A bag gripper hangs from a robot's wrist by this plate. 150 a year.

Above is a flange to ISO 9409-1-125-6-M10, 160 mm outside: six M10 threads on a 125 mm circle, and a 10 mm dowel on the same circle, half-way between two of them, standing out 10 mm. Its own screws sit in 18 mm counterbores on a 60 mm circle; we want to reach them with the gripper in place.

Below are two aluminium profile beams, 50 mm wide, centred 135 mm to either side of the wrist's axis, each with a slot for M8 nuts along its top. The beams' tops lie 12 mm below the flange's face.

Bag and gripper pull down with 1.75 kN, and the wrist twists with up to 410 N m. Every gram is swung at the arm's end. The air is dusty.

Weight at the arm's end counts, so the plate is 6061-T6, 15 mm thick and 320 × 240 mm, just covering both beams. It is milled in one set-up from one side.

A recess, 160.04 mm wide and 3 mm deep, centres it on the flange's outside and leaves the 12 mm asked between flange and beams. Each beam pulls with 875 N about 81 mm outside the nearest bolts. That is 71 N m, and even at 12 mm thickness the plate sees only about 14 MPa.

If the dowel alone took the 410 N m, it would press with 6.6 kN on 10 × 10 mm, 66 MPa. The bolts' friction shares that.

An 80 mm bore in the middle opens the way to the flange's own screws, whose counterbores reach out to 78 mm. Five M8 screws at 50 mm pitch hold each beam.

The model, in CadQuery:

```python
"""Gripper plate. z = 0 is its underside, on the beams' tops, and z points up to the flange; x runs along the beams.
FLANGE_Z (the flange's face) and BEAM_Z (the beams' middle) are heights over the robot's floor; only their difference counts here."""

import math
import cadquery as cq

PILOT_PLAY = 0.04                   # the recess is this much wider than the flange's 160 mm (G7)
FLANGE_Z = 582
FLANGE_D = 160
FLANGE_PCD = 125
FLANGE_PILOT = (80, 8)
BEAM = 50
BEAM_Y = 135
BEAM_Z = 545
HAND_PLATE, HAND_PLATE_T, HAND_SCREWS = (240, 320), 15, (-100, -50, 0, 50, 100)
CLEAR = {3: 3.4, 4: 4.5, 5: 5.5, 6: 6.6, 8: 9, 10: 11, 12: 13.5, 16: 17.5}


def both(v):
    return (-v, v)


def grid(xs, ys):
    return [(x, y) for x in xs for y in ys]


def polar(r, angle):
    return r * math.cos(math.radians(angle)), r * math.sin(math.radians(angle))


def bolt_circle(d, count, start=0):
    return [polar(d / 2, start + 360 * k / count) for k in range(count)]


FLANGE_BOLTS, FLANGE_DOWEL = bolt_circle(FLANGE_PCD, 6), [polar(FLANGE_PCD / 2, 30)]
HAND_HOLES = grid(HAND_SCREWS, both(BEAM_Y))
HAND_RECESS = BEAM_Z + BEAM / 2 + HAND_PLATE_T - FLANGE_Z


def make_gripper_plate():
    return (
        cq.Workplane("XY")
        .box(*HAND_PLATE, HAND_PLATE_T, centered=(True, True, False))
        .edges("|Z").fillet(10)
        .faces(">Z").workplane(origin=(0, 0, HAND_PLATE_T))
        .circle((FLANGE_D + PILOT_PLAY) / 2).cutBlind(-HAND_RECESS)
        .pushPoints([(0, 0)]).hole(FLANGE_PILOT[0])
        .pushPoints(FLANGE_BOLTS).hole(CLEAR[10])
        .pushPoints(FLANGE_DOWEL).hole(10)
        .pushPoints(HAND_HOLES).hole(CLEAR[8])
    )


result = make_gripper_plate()
```
